- Purpose: carry a 60 mm servo, shaft down, across two supports, and let it slide to tension its belt. A robot arm has two such drives.
- Servo, with its axis at (0, 0): Ø50 pilot, 3 mm long; four M5 screws on Ø70 at 45°, 12 mm long, through a 7 mm flange. They go in from the motor's side, and must not stand out below, where the pulley turns.
- Supports: 12.7 wide, at y = ±46, with M5 threads at x = 2 and 26.
- Travel: 2 mm either way along x.
- Tension screws push toward -x at y = ±46. They start from lugs whose faces are at x = 39.
- The belt pulls with up to 400 N toward +x.
- 1,000 a year.

The screws settle thickness and material. After the 7 mm flange they have 5 mm left, one diameter. That makes a sound thread in steel and a weak one in aluminium. Plate of 6.35 mm takes the 5 mm and hides the screw's end. So it is S235, laser cut, then drilled, tapped and zinc plated.

The blank is 68 by 108. It covers both supports, and its edge at x = 36 leaves 3 mm to the lugs for the tension screws to work in. Four slots, 9.5 by 5.5, give the 2 mm of travel each way. At y = ±46 their washers lie well outside the motor's body, so a key reaches every screw.

The middle hole is 50.4, loose on the pilot. A belt doesn't need the motor centred closely, and a laser-cut edge is then good enough.

CAD program (build123d, mm):

```python
"""Motor plate."""

import math
from typing import NamedTuple
from build123d import *

PITCH = {3: 0.5, 4: 0.7, 5: 0.8, 6: 1, 8: 1.25}
TAP_DRILL = {3: 2.5, 4: 3.3, 5: 4.2, 6: 5}
CLEAR = {3: 3.4, 4: 4.5, 5: 5.5, 6: 6.6, 8: 9}


def ring(count, d, start=0, x=0):
    return polar(d, [start + 360 * k / count for k in range(count)], x)


def polar(d, angles, x=0):
    return [(x + d / 2 * math.cos(math.radians(a)), d / 2 * math.sin(math.radians(a))) for a in angles]


def both(points):
    """The points and their twins across y = 0."""
    return [(x, side * y) for x, y in points for side in (1, -1)]


class Servo(NamedTuple):
    """AC servo with the usual square flange."""
    size: float
    length: float
    flange: float
    pilot: float
    pcd: float
    screw: int
    shaft: float
    shaft_l: float
    key: tuple = ()  # DIN 6885 width, length and depth in the shaft; without it, two flats


J3_MOTOR = Servo(60, 150, 7, 50, 70, 5, 14, 30)
RAIL_Y = 46
PLATE_T = 6.35
PLATE_X = (-32, 36)
PLATE_W = 108
PLATE_SLOTS = (2, 26)
SLOT_TRAVEL = 4


def half_section(points):
    """A sketch to revolve about z, from (radius, height) corners."""
    return Face(Wire.make_polygon([(r, 0, z) for r, z in points]))


def turned(points):
    return Solid.revolve(half_section(points), 360, Axis.Z)


class Holes(NamedTuple):
    """Like holes in one face. kind: drill, ream, bore or tap; sink: a counterbore's diameter and depth, or a countersink's diameter."""
    name: str
    face: Plane
    points: list
    kind: str
    d: float
    depth: float
    through: bool = True
    sink: tuple = ()

    @property
    def places(self):
        return [self.face.location * Pos(*p) for p in self.points]

    @property
    def drill(self):
        return TAP_DRILL[self.d] if self.kind == "tap" else self.d - 0.2 * (self.kind == "ream")

    @property
    def drill_depth(self):
        return self.depth + (0 if self.through else 2.5 * PITCH[self.d] if self.kind == "tap" else 1)


def from_above(name, z, points, *how, **more):
    return Holes(name, Plane.XY.offset(z), points, *how, **more)


def drill(*groups):
    """Cuts the holes in the part that is being built."""
    for h in groups:
        r, depth = h.d / 2, h.depth + 0.01 * h.through
        mouth = [(r, 0.01)] if not h.sink else [(h.sink[0] / 2, 0.01), (h.sink[0] / 2, 0),
                                                (r, r - h.sink[0] / 2)] if len(h.sink) == 1 else [
            (h.sink[0] / 2, 0.01), (h.sink[0] / 2, -h.sink[1]), (r, -h.sink[1])]
        floor = [(0, -depth)] if h.through else [(h.drill / 2, -depth)] * (h.drill < h.d) + [(h.drill / 2, -h.drill_depth),
                (0, -h.drill_depth - 0.3 * h.drill)]
        tool = turned([(0, 0.01), *mouth, (r, -depth), *floor])
        add([tool.moved(place) for place in h.places], mode=Mode.SUBTRACT)


def outline(corners):
    """A flat outline from (x, y) corners; a third number rounds that corner."""
    face = Face(Wire.make_polygon([(*c[:2], 0) for c in corners]))
    for c in corners:
        if len(c) > 2:
            face = face.fillet_2d(c[2], [face.vertices().sort_by_distance((*c[:2], 0))[0]])
    return face if face.normal_at().Z > 0 else -face


def oblong(x0, x1, y0, y1, r):
    return outline([(x0, y0, r), (x1, y0, r), (x1, y1, r), (x0, y1, r)])


def slot(length, width):
    """A round-ended outline, long along x."""
    a, r = (length - width) / 2, width / 2
    return Face(Wire([Edge.make_line((-a, -r), (a, -r)), Edge.make_three_point_arc((a, -r), (a + r, 0), (a, r)),
                      Edge.make_line((a, r), (-a, r)), Edge.make_three_point_arc((-a, r), (-a - r, 0), (-a, -r))]))


def holed_sketch(face, windows, rounds):
    """A sheet's outline less its windows and its round holes, given as (points, diameter)."""
    return Face(face.outer_wire(),
                [w.outer_wire() for w in windows] + [Wire.make_circle(d / 2, Plane((*p, 0))) for points, d in rounds for p in points])


def motor_bolts(motor):
    return ring(4, motor.pcd, 45)


def slots(points):
    return [slot(SLOT_TRAVEL + CLEAR[5], CLEAR[5]).moved(Pos(*p)) for p in points]


PLATE_BOLTS = both([(x, RAIL_Y) for x in PLATE_SLOTS])
PLATE_HOLES = [from_above("motor", PLATE_T, motor_bolts(J3_MOTOR), "tap", J3_MOTOR.screw, PLATE_T)]


def motor_plate_blank():
    return holed_sketch(oblong(*PLATE_X, -PLATE_W / 2, PLATE_W / 2, 2), slots(PLATE_BOLTS), [([(0, 0)], J3_MOTOR.pilot + 0.4)])


blank = motor_plate_blank()
with BuildPart() as plate:
    extrude(blank, PLATE_T)
    drill(*PLATE_HOLES)

result = plate.part
```
